Two motors sit inside a robot's wrist, and a fitter reaches their plugs through an opening underneath that this piece closes. The opening is 76 x 104 mm in a flat machined land of 100 x 128 mm with 12 mm corners. From its centre, six M4 threads lie 44 mm to either side, at 0 and ±52 mm along the longer direction. A rubber gasket 0.5 mm thick lies between and has to be squeezed by about 0.1 mm all round to keep out dust and splashed water. It carries no load but the odd knock, comes off for service, and is needed 300 times a year.

A flat plate does the whole job, so it is cut by laser from mild steel sheet and painted. No tool is needed at this volume.

The outline follows the land, 100 x 128 mm with 12 mm corners, so no edge stands out to catch. Six 4.5 mm holes match the threads, and two more lie in the middle of the short sides, 58 mm from the centre.

Stiffness sets the thickness. The screws are 52 mm apart on the long sides, but on the short sides the six threads lie 88 mm apart, and there a limp plate would bow and let the gasket go slack. I use 1.9 mm sheet. A 1 mm sheet would be about seven times less stiff, since stiffness goes with the cube of thickness. But on the short sides even 1.9 mm would be too limp with those six screws alone: rubber with a modulus of about 4 N/mm², squeezed by a fifth, pushes back with at least 0.8 N/mm², or 9.6 N per mm along the 12 mm wide land, and a 40 mm wide strip of the plate, held rigidly at both screws, would bow by 9.6 x 88⁴ / (384 x 210,000 x 22.9) = 0.31 mm, three times the squeeze, so the gasket would go slack there and could let water in. So each short side has a further screw in its middle, and its 44 mm spans bow by only 0.02 mm; the 52 mm spans of the long sides bow by 0.04 mm, which leaves more than half the squeeze. I ask the designer of the wrist's housing for two more M4 threads in the land, as deep as the other six, and the gasket's designer for two 4.5 mm holes to match. The screw heads stand on the surface, because 1.9 mm is too thin to sink them.

CAD program (build123d, mm):

```python
"""Wrist hatch."""

import math
from typing import NamedTuple
from build123d import *

HATCH = (100, 128)
HATCH_LAND = 12
PITCH = {3: 0.5, 4: 0.7, 5: 0.8, 6: 1, 8: 1.25, 10: 1.5, 12: 1.75, 14: 2}  # ISO metric, coarse
CLEAR = {3: 3.4, 4: 4.5, 5: 5.5, 6: 6.6, 8: 9, 10: 11, 12: 13.5, 14: 15.5}  # ISO 273, medium
SINK = {4: 8, 5: 10, 6: 11, 8: 14.5, 10: 17.5, 12: 20, 14: 24}  # counterbores for ISO 4762
TAP_DRILL = {(3, 0.5): 2.5, (4, 0.7): 3.3, (5, 0.8): 4.2, (6, 1): 5, (8, 1.25): 6.8, (8, 1): 7, (10, 1.5): 8.5, (10, 1): 9, (12, 1.75): 10.2, (14, 2): 12}
POINT = 0.5 / math.tan(math.radians(59))  # length of a drill's point, per diameter


class Holes(NamedTuple):
    """A pattern of holes in a face whose normal points out of the metal."""

    name: str
    face: Plane
    spots: list
    d: float  # of the hole, or of the thread
    deep: float
    kind: str = "drill"  # drill, ream or tap
    through: bool = True
    sink: tuple = None  # counterbore or spot face that stands on the face: diameter, height
    fine: float = None  # a fine pitch
    drilled: float = None  # depth of the drill, where it goes on into a room, or a jig reams to the floor

    @property
    def pitch(self):
        return self.fine or PITCH[self.d]

    @property
    def drill(self):
        """The drill's diameter, and the depth to which that diameter goes."""
        if self.kind == "tap":
            return TAP_DRILL[self.d, self.pitch], self.drilled or self.deep + (0 if self.through else 3 * self.pitch)
        if self.kind == "ream":
            return round(self.d - (0.2 if self.d < 13 else 0.5), 1), self.drilled or self.deep + (0 if self.through else 2)
        return self.d, self.deep

    def places(self):
        return [self.face.location * Location(spot) for spot in self.spots]

    def from_behind(self):
        """The same through holes, seen from their other end."""
        return self._replace(face=Plane(self.face.from_local_coords((0, 0, -self.deep)), x_dir=self.face.x_dir, z_dir=-self.face.z_dir), spots=flip(self.spots), sink=None)

    def threads(self):
        ends = [[list(self.face.from_local_coords((*spot, -z))) for z in (0, self.deep)] for spot in self.spots]
        return [{"male": False, "d": self.d, "pitch": self.pitch, "from": a, "to": b} for a, b in ends if self.kind == "tap"]

    def solids(self):
        core, down = self.drill
        profile = [(0, self.sink[1]), (self.sink[0] / 2, self.sink[1]), (self.sink[0] / 2, 0), (self.d / 2, 0)] if self.sink else [(0, 1), (self.d / 2, 1)]
        if self.through:
            profile += [(self.d / 2, -self.deep - 0.5), (0, -self.deep - 0.5)]
        else:
            profile += [(self.d / 2, -self.deep)] + ([(core / 2, -self.deep), (core / 2, -down)] if core < self.d else []) + [(0, -down - POINT * core)]
        hole = revolved(profile)
        return [place * hole for place in self.places()]


def cleared(name, face, spots, size, grip, sunk=0):
    """Screw holes; the heads bear on the face."""
    return Holes(name, face, spots, CLEAR[size], grip, sink=(SINK[size], sunk) if sunk else None)


def cut(*features):
    """Takes holes and seats out of the part that is being built."""
    add([solid for feature in features for solid in feature.solids()], mode=Mode.SUBTRACT)


def flip(spots):
    """The same spots on a face that looks the other way."""
    return [(u, -v) for u, v in spots]


def revolved(profile, plane=Plane.XY):
    """A body of revolution about the plane's normal, from (radius, height) corners."""
    with BuildPart() as body:
        with BuildSketch(Plane(plane.origin, x_dir=plane.x_dir, z_dir=-plane.y_dir)):
            Polygon(*profile, align=None)
        revolve(axis=Axis(plane.origin, plane.z_dir))
    return body.part


def above(z, x=0, y=0):
    return Plane((x, y, z), x_dir=(1, 0, 0), z_dir=(0, 0, 1))


HATCH_T, HATCH_WAY = 1.9, tuple(size - 2 * HATCH_LAND for size in HATCH)
HATCH_SPOTS = [(hand * (HATCH[0] - HATCH_LAND) / 2, k * HATCH_WAY[1] / 2) for hand in (1, -1) for k in (1, 0, -1)]
HATCH_SPOTS += [(0, k * (HATCH[1] - HATCH_LAND) / 2) for k in (1, -1)]  # they keep the gasket squeezed along the short sides
HATCH_HOLES = cleared("hatch screws", above(HATCH_T), HATCH_SPOTS, 4, HATCH_T)

with BuildPart() as hatch:
    with BuildSketch():
        RectangleRounded(*HATCH, HATCH_LAND)
    extrude(amount=HATCH_T)
    cut(HATCH_HOLES)

result = hatch.part
```
